- Rear housing of a spindle: takes in water, seal air and power, and carries the release cylinder.
- Datum: its front face. Angles count from the connection side.
- Bearing seat ahead: 61.9 mm spigot, 11.2 mm long, with O-ring. On a 72 mm circle: water at ±33° and air at 0°, each sealed by an O-ring sunk in the seat's face; 3 mm dowel at 16°, M4 screws at ±50°, ±100° and ±150°.
- Inside: sensor carrier, 60 mm across, to 46.7 mm; a 12 mm push tip on the axis.
- Cylinder behind, from 67 mm: 56 mm mouth, four M4 screws on a 90 mm circle, 4.1 kN in all.
- Its piston must stop at 68.5 mm and rests at 74.5 mm, with an 18 mm hub 11 mm long. Six return springs, 14 mm outside and 24.5 mm long at rest, push it back.
- Connections: two G1/8, one M5, one M20 x 1.5.
- Housing within 110 mm diameter; light.
- Water 0.8 bar; coolant mist.
- 1,500 a year.

Mass decides the material. The part holds about 340 cm³, which is 0.9 kg in aluminium and nearly 2.7 kg in steel. It is turned to 100 mm, then drilled and milled, and anodised in the waterways too. The front face stays bare for the earth.

The 62 mm cavity is 48 mm deep, 1.3 mm past the sensor carrier. Between it and the 4 mm passages stand 3 mm of metal. Each passage runs straight back from the front face to its own port, so none needs a plug. The socket's hole opens into the cavity for the leads.

The rear wall does several jobs. Six pockets of 14.5 mm hold the return springs, with their floors at 50 mm to give the 24.5 mm length. A 20 mm well clears the piston's hub. A spigot 1.5 mm high centres the cylinder and stops the piston.

The front screws sit in deep counterbores, out of the cylinder's way. The cylinder's screws carry 4,100 / 4 = 1,025 N each, which 8 mm of thread would hold even in this soft metal. The threads are 16 mm deep so that the screws catch before the return springs bear.

The model, in CadQuery:

```python
"""Manifold."""

import cadquery as cq
from math import cos, radians, sin

EDGE, LEAD_IN = 0.3, 1.5  # broken edges; length of lead-in cones
SLIP = 0.05
M4 = (4, 0.7)
M5 = (5, 0.8)
G18 = (9.73, 0.907)
SOCKET_THREAD = (20, 1.5)
M4_CLEAR = 4.5
M4_SINK = 7.5
SEAL_DEPTH = 1.15
SIX = range(30, 360, 60)
REAR_D = 100
MANIFOLD_Z = 197
CYLINDER_Z = 264
MANIFOLD_L = CYLINDER_Z - MANIFOLD_Z
WALL_CIRCLE = 72
PASSAGE_D = 4
INLET = 33
OUTLET = -33
DOWEL_D = 3
DOWEL_ANGLE = 16
DOWEL_DEPTH = 4.5
DOWEL_HOLE = DOWEL_D + SLIP
BOLTS = (50, 100, 150, -50, -100, -150)
BOLT_AT = 33
CAVITY_D, CAVITY_L, WELL_D, WELL_AT = 62, 48, 20, 56
AIR_PORT = (0, 9, 49, 10, M5, 6, 15.5)  # M5 port
WATER_PORTS = [(angle, 21.5, 48.5, 17, G18, 8.5, 13) for angle in (INLET, OUTLET)]  # G1/8 ports, ISO 228
SOCKET_PORT = (0, 42, 47.5, 30, SOCKET_THREAD, 10, 19)  # M20x1.5 entry
SOCKET_SEAL_D = 23.8  # recess for the O-ring under the socket's flange
BORE_D = 55
SPIGOT_L = 1.5
CUP_D = BORE_D + 1
TIP_D = 12
RETURN_CIRCLE = 38
RETURN_POCKET = 14.5
RETURN_AT = 50
TIES, TIE_CIRCLE, TIE_TAP = range(45, 360, 90), 90, 16  # the screws take their threads before the return springs bear


def turned(*points):
    """Revolves a half section through the axis, from (diameter, z) corners."""
    profile = [(d / 2, z) for d, z in points]
    return cq.Workplane("XZ").polyline(profile).close().revolve(360, (0, 0, 0), (0, 1, 0))


def polar(circle, angles):
    return [(circle / 2 * cos(radians(a)), circle / 2 * sin(radians(a))) for a in angles]


def axial(circle, angles, z, way):
    """Mouths of holes on a circle; each plane's z points into the metal."""
    return [cq.Plane((x, y, z), normal=(0, 0, way)) for x, y in polar(circle, angles)]


def radial(diameter, angle, z):
    """Mouth of a hole that runs in towards the axis."""
    [(x, y)] = polar(diameter, [angle])
    return [cq.Plane((x, y, z), xDir=(0, 0, 1), normal=(-x, -y, 0))]


def drilled(body, mouths, d, depth):
    for mouth in mouths:
        body = body.cut(cq.Workplane(mouth).circle(d / 2).extrude(depth))
    return body


def core(thread):
    """Tap drill."""
    return round((thread[0] - thread[1]) * 20) / 20


def tapped(body, mouths, thread, depth, drilled_depth=None):
    body = drilled(body, mouths, thread[0], depth)
    return drilled(body, mouths, core(thread), drilled_depth or depth + 3 * thread[1])


end = MANIFOLD_L + SPIGOT_L
cavity = turned(
    (0, 0),
    (CAVITY_D + 1, 0),
    (CAVITY_D, LEAD_IN),
    (CAVITY_D, CAVITY_L),
    (TIP_D + 1, CAVITY_L),
    (TIP_D + 1, WELL_AT),
    (WELL_D, WELL_AT),
    (WELL_D, end),
    (0, end),
)
body = (
    cq.Workplane("XY")
    .circle(REAR_D / 2)
    .extrude(MANIFOLD_L)
    .faces("<Z")
    .edges()
    .chamfer(1)
    .faces(">Z")
    .edges()
    .chamfer(EDGE)
)
spigot = (
    cq.Workplane("XY", origin=(0, 0, MANIFOLD_L))
    .circle((CUP_D - 0.1) / 2)
    .extrude(SPIGOT_L)
    .faces(">Z")
    .edges()
    .chamfer(EDGE)
)
body = body.union(spigot).cut(cavity)

body = drilled(body, axial(WALL_CIRCLE, [DOWEL_ANGLE], 0, 1), DOWEL_HOLE, DOWEL_DEPTH)
body = drilled(body, axial(WALL_CIRCLE, BOLTS, 0, 1), M4_CLEAR, BOLT_AT)
body = drilled(body, axial(WALL_CIRCLE, BOLTS, MANIFOLD_L, -1), M4_SINK, MANIFOLD_L - BOLT_AT)
body = drilled(body, axial(RETURN_CIRCLE, SIX, end, -1), RETURN_POCKET, end - RETURN_AT)
body = tapped(body, axial(TIE_CIRCLE, TIES, MANIFOLD_L, -1), M4, TIE_TAP)

# radial() takes the diameter on which the mouth lies; seats are given as radii
for angle, z, seat, spot, thread, depth, hole in [AIR_PORT, SOCKET_PORT, *WATER_PORTS]:
    body = drilled(body, radial(2 * REAR_D, angle, z), spot, REAR_D - seat)
    body = tapped(body, radial(2 * seat, angle, z), thread, depth, hole)
for angle, z, *_ in [AIR_PORT, *WATER_PORTS]:
    body = drilled(body, axial(WALL_CIRCLE, [angle], 0, 1), PASSAGE_D, z)
angle, z, seat, *_ = SOCKET_PORT
body = drilled(body, radial(2 * seat, angle, z), SOCKET_SEAL_D, SEAL_DEPTH)

result = body
```
